Splashed coolant must stay out of a motor's connector box, whose flat cover is held 2 mm off the rim by four spacer rings, 8 mm outside, round M5 screws. Taken from the motor's axis, the rim is an octagon that reaches 84 mm to the sides and below, 87 mm above and 99.75 mm on the diagonals; its wall is 6 mm wide, 11 mm at the top, and widens to 14 mm bosses round the screws, which stand on the diagonals of a 182 mm circle. This seal fills that gap and is opened whenever the encoder is serviced; 400 are needed a year.

Four screws about 129 mm apart cannot press a hard gasket evenly, so the seal has to be soft. I use closed-cell nitrile sponge, 3 mm thick. The spacers stop the cover at 2 mm, which squeezes it by a third however hard the screws are turned. Closed cells keep it from soaking up coolant.

The outline follows the rim inside and out, so the full 6 mm of wall seals and nothing hangs into the box. Round each screw the sponge widens with the boss. The holes are 8 mm, the size of the spacers, so the sponge keeps these loose rings in place. The screws, pushed through cover and rings first, line both up with the rim while the cover goes on.

All of it is one flat outline, cut in a single stroke with a steel-rule die.

The model, in build123d:

```python
"""Cover gasket."""

import math
from build123d import *

BOX_W = 168
BOX_DIAGONAL = 199.5
BOX_EDGE_R = 2
PAD_HEIGHT = 87
BOX_WALL = 6
PAD_WALL = 11
COVER_BOSS_D = 14
MOUTH_R = 4.5
COVER_CIRCLE = 182
SPONGE_T, SPACER = 3, (5.3, 8, 2)  # the spacers set the squeeze of the cover's gasket


def polar(radius, angle):
    return radius * math.cos(math.radians(angle)), radius * math.sin(math.radians(angle))


def circle_of(diameter, count, start=0):
    return [polar(diameter / 2, start + 360 * k / count) for k in range(count)]


COVER_SCREWS = circle_of(COVER_CIRCLE, 4, 45)


def mirrored(spots):
    return [(-x, y) for x, y in spots]


def octagon(across, diagonal, top):
    side, reach = across / 2, diagonal / math.sqrt(2)
    right = [(reach - side, -side), (side, side - reach), (side, reach - side), (reach - top, top)]
    return right + mirrored(reversed(right))


def box_outline(top=PAD_HEIGHT, grow=0):
    with BuildSketch() as outline:
        Polygon(*octagon(BOX_W + 2 * grow, BOX_DIAGONAL + 2 * grow, top + grow), align=None)
        fillet(outline.vertices(), BOX_EDGE_R + grow)
    return outline.sketch


def box_mouth():
    with BuildSketch() as mouth:
        Polygon(*octagon(BOX_W - 2 * BOX_WALL, BOX_DIAGONAL - 2 * BOX_WALL, PAD_HEIGHT - PAD_WALL), align=None)
        with PolarLocations(COVER_CIRCLE / 2, len(COVER_SCREWS), 45):
            Circle(COVER_BOSS_D / 2, mode=Mode.SUBTRACT)
        fillet(mouth.vertices(), MOUTH_R)
    return mouth.sketch


outline, mouth = box_outline(), box_mouth()
with BuildPart() as gasket:
    with BuildSketch():
        add(outline)
        add(mouth, mode=Mode.SUBTRACT)
        with Locations(COVER_SCREWS):
            Circle(SPACER[1] / 2, mode=Mode.SUBTRACT)
    extrude(amount=SPONGE_T)

result = gasket.part
```
